A pair of flat links joins the knee of a breaker's toggle to its latch, one on each side of parts that are 20.4 mm wide. Each pair runs on two 10 mm pins, 48 mm from axis to axis; the pins are 10.03 mm where one link must hold them tight, and 9.97 mm over the rest, where the other link slips on and the latch and the toggle turn on them. While the breaker stands closed the pair is pressed lengthwise with about 600 N, and at every trip its lower end swings with the latch through some 63°, while the links themselves tilt by only about 10°. Two go into each breaker, so 4,000 a year, for 10,000 operations in a weatherproof box.

Each link takes 300 N in compression, which is little. Accuracy of the holes matters more than strength, since any error in the 48 mm shifts the toggle's closed position.

The shape is two round eyes of 9 mm radius joined by straight sides, so the bar is 18 mm wide throughout. That leaves 4 mm of metal round each 10 mm hole. At 3 mm thickness the pin presses with 300/(10 x 3) = 10 MPa and the bar carries under 6 MPa. A thin link also keeps the pins short.

I cut the outline by laser from S355 with the holes under size, then ream both in one jig. Laser-cut holes alone would be too rough and too loose to hold a pin that is only 0.03 mm oversize. Both links of a pair are the same piece. The faces are zinc-plated and the bores masked.

The model, in OpenSCAD:

```openscad
// Latch link.

$fn = 96;

PIN_D = 10;
LATCH_LINK = 48;
LATCH_LINK_T = 3;

length = LATCH_LINK;
eye = 9;
thickness = LATCH_LINK_T;
eps = 0.01;

// Two eyes and the tangents between them.
module arm(a, radius_a, b, radius_b) {
    hull() {
        translate(a) circle(radius_a);
        translate(b) circle(radius_b);
    }
}

module circles(diameter, places) {
    for (place = places)
        translate(place) circle(d = diameter);
}

difference() {
    linear_extrude(thickness)
        arm([0, 0], eye, [length, 0], eye);
    translate([0, 0, -eps])
        linear_extrude(thickness + 2 * eps)
            circles(PIN_D, [[0, 0], [length, 0]]);
}
```
